In a servo's gear train, this pinion takes the torque of the first wheel and drives the second. Heights count from the first wheel's upper face, in mm.
- It turns freely on a fixed, hardened 3 mm pin, greased, at up to 2,600 rpm.
- The first wheel is an acetal disc 2.5 thick; a recess 0.5 deep in its underside makes room for the bush and leaves 2 round the hole. It has to be fixed on this part and centred by it. Its hole will be moulded to suit.
- The second wheel is hardened steel: 43 teeth, module 0.5, 20°, shifted −0.35, 13.5 away, spanning 0.5 to 2.5. The ratio is 43:11.
- Below, a fixed brass bush ends at −2.3. Above, the next gear on the pin starts at 2.8. Both may touch the ends of this part.
- Stall torque is 83 mN m.
- 20,000 a year.

This part is a gear and a plain bearing at once, which is why I choose phosphor bronze: it runs well on a hardened pin. The bore is reamed to 3.02 mm. At stall the teeth carry 83 / 2.75 = 30 N, little for a 2 mm face in bronze.

It starts as turned bar and is hobbed in one pass over its whole toothed length. The upper 2.6 mm keep their full height and mesh with the second wheel. The lower 2 mm are turned down to 6.2 mm and form a stub, pressed into a matching toothed hole in the acetal. A smooth press in plastic could creep loose, while these teeth still hold. The step between the two lengths seats on the wheel's face.

A collar 0.2 mm high at each end takes the thrust. At 4.2 mm across, the collars lie below the tooth roots, so the hob passes over them.

CAD program (CadQuery, mm):

```python
"""First pinion, drawn upside down: teeth from z = 0 up, then the stub. The first wheel's upper face lies at z = 2.6."""

import math
import cadquery as cq

SECOND_MODULE, SECOND_PINION, SECOND_BACKLASH = 0.5, 11, 0.04
PRESSURE_ANGLE = 20
SHIFT, ROOT_R = 0.35, 0.3  # in modules; pinions are shifted out and wheels in
PIN_PLAY = 0.02
COLLAR = 0.2
LEAD_IN = 0.3
FIRST_PINION_L = 2.6
STUB_L = 2
STUB_D = 6.2
COLLAR_D = 4.2
CENTRE_PIN_D = 3


def tip_diameter(module, count, shift):
    return module * (count + 2 + 2 * shift)


def gear(length, module, count, shift, backlash):
    """Involute teeth, one of them on +X."""
    angle = math.radians(PRESSURE_ANGLE)
    base = module * count / 2 * math.cos(angle)
    tip = tip_diameter(module, count, shift) / 2
    root = module * (count - 2.5 + 2 * shift) / 2

    def flank(radius, side):
        roll = math.acos(min(base / radius, 1))
        half = (math.pi / 2 + 2 * shift * math.tan(angle) - backlash / module) / count + math.tan(angle) - angle - math.tan(roll) + roll
        return radius * math.cos(half), side * radius * math.sin(half)

    foot = max(base, root - 0.05)
    middle = (foot + tip) / 2
    tooth = (
        cq.Workplane("XY")
        .moveTo(*flank(foot, 1))
        .threePointArc(flank(middle, 1), flank(tip, 1))
        .threePointArc((tip, 0), flank(tip, -1))
        .threePointArc(flank(middle, -1), flank(foot, -1))
        .lineTo(*flank(root - 0.3, -1))
        .lineTo(*flank(root - 0.3, 1))
        .close()
        .extrude(length)
    )
    body = cq.Workplane("XY").circle(root).extrude(length)
    for i in range(count):
        body = body.union(tooth.rotate((0, 0, 0), (0, 0, 1), i * 360 / count))
    return (
        body.edges("|Z")
        .filter(lambda e: math.hypot(e.Center().x, e.Center().y) < root + 0.001)
        .fillet(ROOT_R * module)
    )


top, r = FIRST_PINION_L + STUB_L, STUB_D / 2
around_stub = (
    cq.Workplane("XZ")
    .polyline([(r, FIRST_PINION_L), (2 * r, FIRST_PINION_L), (2 * r, top), (r - LEAD_IN, top), (r, top - LEAD_IN)])
    .close()
    .revolve(360, (0, 0, 0), (0, 1, 0))
)
collars = cq.Workplane("XY").workplane(offset=-COLLAR).circle(COLLAR_D / 2).extrude(top + 2 * COLLAR)

result = (
    gear(top, SECOND_MODULE, SECOND_PINION, SHIFT, SECOND_BACKLASH)
    .cut(around_stub)
    .union(collars)
    .faces(">Z")
    .workplane(origin=(0, 0, 0))
    .hole(CENTRE_PIN_D + PIN_PLAY)
)
```
